- Job: line a slot in a gripper's aluminium body and hold two optional magnetic switches side by side, so that each can be set along the slot.
- Datum: middle of the slot's floor at the body's rear face.
- Slot: 17 wide and 10.0 high, running forward through the body. Above that, its mouth narrows to 15.
- Rear end: the slot opens into a recess 24 wide, 10.0 high and 1.7 deep, with 1.6 corner radii. A flat plate then closes the rear face.
- The guide must end at least 1 mm behind the body's front face, which is 59.5 from the datum.
- Switches: up to 4.5 wide, centres 7.4 apart, with at least 45 of length to set them in. They must reach the slot's floor.
- Load: handling only. Indoor, 5 to 60 °C.
- 1,500 a year.

The guide carries almost no load but needs two long, neat channels, so I mould it in ABS.

It is 16.7 wide at the floor and 9.8 high, which slides into the 17 × 10 slot. The lips of the 15 mm mouth keep it from lifting out. At the rear, two ears make it 20.4 wide. They are 1.5 thick in a recess 1.7 deep, so the closing plate traps them and no screw is needed. The length of 57.45 stops 2 mm short of the body's front face.

Two windows, 4.8 wide at the top and 52.65 long, go right through to the slot's floor, so the switches sit as near the magnet as the body allows. The windows widen downward and the outside narrows upward, both by 0.6° of draft. That lets the core leave from below and keeps the side walls an even 2.15 mm.

The plain windows only place the switches side by side, and silicone holds them. Even a 4.5 mm switch has 0.3 mm of play at the top of its window and 0.5 mm at the floor, so by itself it can slide off its setting or drop out. Once set, each switch is therefore fixed with a 3 mm long bead of neutral-cure silicone at both ends, from wall to wall and down to the slot's floor. The two beads leave 46.65 mm of the window for setting, and they can be cut away to move the switch. They cure inward from the air, 2 to 3 mm on the first day and then ever more slowly. A bead whose far end is open needs about two days. One that fills the end of the window is open only at the top, nearly 10 mm above the slot's floor, and can need two weeks or more. The switch mustn't be disturbed until both have cured.

The model, in build123d:

```python
"""Switch guide."""

from build123d import *

BOTH = (1, -1)
BODY_L = 59.5
SWITCH_GUIDE_W, SWITCH_GUIDE_H, SWITCH_GUIDE_AT = 16.7, 9.8, 2
SWITCH_GUIDE_L = BODY_L - SWITCH_GUIDE_AT - 0.05
WINDOW_W, WINDOW_PITCH, WINDOW_END = 4.8, 7.4, 2.4  # a switch is loose in its window until silicone fixes both its ends
EAR_W, EAR_T, EAR_H = 20.4, 1.5, 8
DRAFT = 0.6


def switch_guide_outside():
    """Z is up from the slot's floor, and Y = 0 is the rear end."""
    with BuildPart() as guide:
        with BuildSketch():
            Rectangle(SWITCH_GUIDE_W, SWITCH_GUIDE_L, align=(Align.CENTER, Align.MAX))
        extrude(amount=SWITCH_GUIDE_H, taper=DRAFT)
        with BuildSketch():
            Rectangle(EAR_W, EAR_T, align=(Align.CENTER, Align.MAX))
        extrude(amount=EAR_H, taper=DRAFT)
    return guide.part


with BuildPart() as guide:
    add(switch_guide_outside())
    with BuildSketch(Plane.XY.offset(SWITCH_GUIDE_H)):
        with Locations(*[(s * WINDOW_PITCH / 2, -SWITCH_GUIDE_L / 2) for s in BOTH]):
            Rectangle(WINDOW_W, SWITCH_GUIDE_L - 2 * WINDOW_END)
    extrude(amount=-SWITCH_GUIDE_H, taper=-DRAFT, mode=Mode.SUBTRACT)

result = guide.part
```
